This shaft turns the door of a delivery robot through 95 degrees. The door hangs from its top, off to one side.

Heights are from the underside of the bearing housing. Two 608 bearings (8 × 22 × 7) sit at 0 to 7 and 19 to 26. Above them come a spacer, 26 to 29, and a belt pulley on a slip hub of 8 mm bore, 29 to 45, with an M3 set screw at 32.5. The door's steel carrier, 4 mm thick, lies at 51. It has an 8.25 mm centre hole and three holes for M4 on a 9 mm radius, at 120 degrees.

The slip hub passes 1.5 N m. The belt pulls with up to 100 N at height 40.5, and the door's overhang adds 0.7 N m. A guest may pull the door upward, and the shaft must stay in. There is 12 mm of free room below the housing. 3,000 a year.

Bearings and pulley share an 8 mm bore, so the shaft is one plain 8 mm journal with a head. It is turned from 303 stainless, which cuts well and needs no plating that would upset the ground fit.

The head, 27 mm across, runs from 45 to 51. It carries the carrier and has three M4 threads through its 6 mm. An 8 mm pilot, 4 mm high, centres the carrier, so the screws only clamp. The door's weight passes from the head through pulley hub and spacer to the upper inner ring.

Against an upward pull, a clip sits in a groove 7 mm in diameter just under the lower bearing, and the shaft ends 2.8 mm below the datum.

A flat 0.4 mm deep, from 30 to 35, meets the set screw, so its burr can't jam the hub.

At the upper bearing the bending is 100 × 18 + 700 = 2,500 N mm, or 50 MPa, well within what this steel bears.

The part in build123d (millimetres):

```python
"""Door shaft."""

from math import cos, radians, sin
from build123d import *

LEAD_IN = 0.5
PIVOT_BEARING = (8, 22, 7)
HOUSING_H = 26
PIVOT_SPACER = 3
CLIP_GROOVE = 7
CLIP_SLOT = 0.95
SHAFT_TAIL = 2.8
HUB_D, HUB_T, HUB_PILOT, HUB_SCREW_R = 27, 6, 8, 9
PULLEY_HUB = 7
PULLEY_L = 16
SHAFT_L = HOUSING_H + PIVOT_SPACER + PULLEY_L
SHAFT_FLAT, SHAFT_FLAT_ZS = 0.4, (SHAFT_L - PULLEY_L + 1, SHAFT_L - PULLEY_L + PULLEY_HUB - 1)
CARRIER_T = 4
UP = (Align.CENTER, Align.CENTER, Align.MIN)
DOWN = (Align.CENTER, Align.CENTER, Align.MAX)


def polar(r, angle):
    return r * cos(radians(angle)), r * sin(radians(angle))


def slab(x, y, z, mode=Mode.ADD):
    """A box between the given limits."""
    with Locations((sum(x) / 2, sum(y) / 2, sum(z) / 2)):
        Box(abs(x[1] - x[0]), abs(y[1] - y[0]), abs(z[1] - z[0]), mode=mode)


def pegs(plane, points, d, length, mode=Mode.ADD):
    """Cylinders that stand on a plane, or hang under it if the length is negative."""
    with Locations(plane):
        with Locations(*points):
            Cylinder(d / 2, abs(length), align=UP if length > 0 else DOWN, mode=mode)


def holes(plane, points, d, depth):
    pegs(plane, points, d, depth, Mode.SUBTRACT)


def turned(*profile):
    """Revolves an outline of (radius, z) about z."""
    with BuildSketch(Plane.XZ) as section:
        Polygon(*profile, align=None)
    revolve(section.sketch.faces(), Axis.Z)


def from_door(r, angles):
    """Points on a circle, in degrees from the middle of the door toward +x."""
    return [polar(r, a - 90) for a in angles]


HUB_SCREWS = from_door(HUB_SCREW_R, (60, 180, 300))

r, top = PIVOT_BEARING[0] / 2, SHAFT_L + HUB_T
with BuildPart() as shaft:
    turned((0, -SHAFT_TAIL), (r, -SHAFT_TAIL), (r, -CLIP_SLOT), (CLIP_GROOVE / 2, -CLIP_SLOT), (CLIP_GROOVE / 2, 0), (r, 0), (r, SHAFT_L), (HUB_D / 2, SHAFT_L), (HUB_D / 2, top), (HUB_PILOT / 2, top), (HUB_PILOT / 2, top + CARRIER_T), (0, top + CARRIER_T))
    ends = shaft.edges().filter_by(GeomType.CIRCLE).sort_by(Axis.Z)
    chamfer([ends[0], ends[-1]], LEAD_IN)
    holes(Plane.XY.offset(SHAFT_L), HUB_SCREWS, 4, HUB_T)
    slab((-2 * r, SHAFT_FLAT - r), (-r, r), SHAFT_FLAT_ZS, Mode.SUBTRACT)

result = shaft.part
```
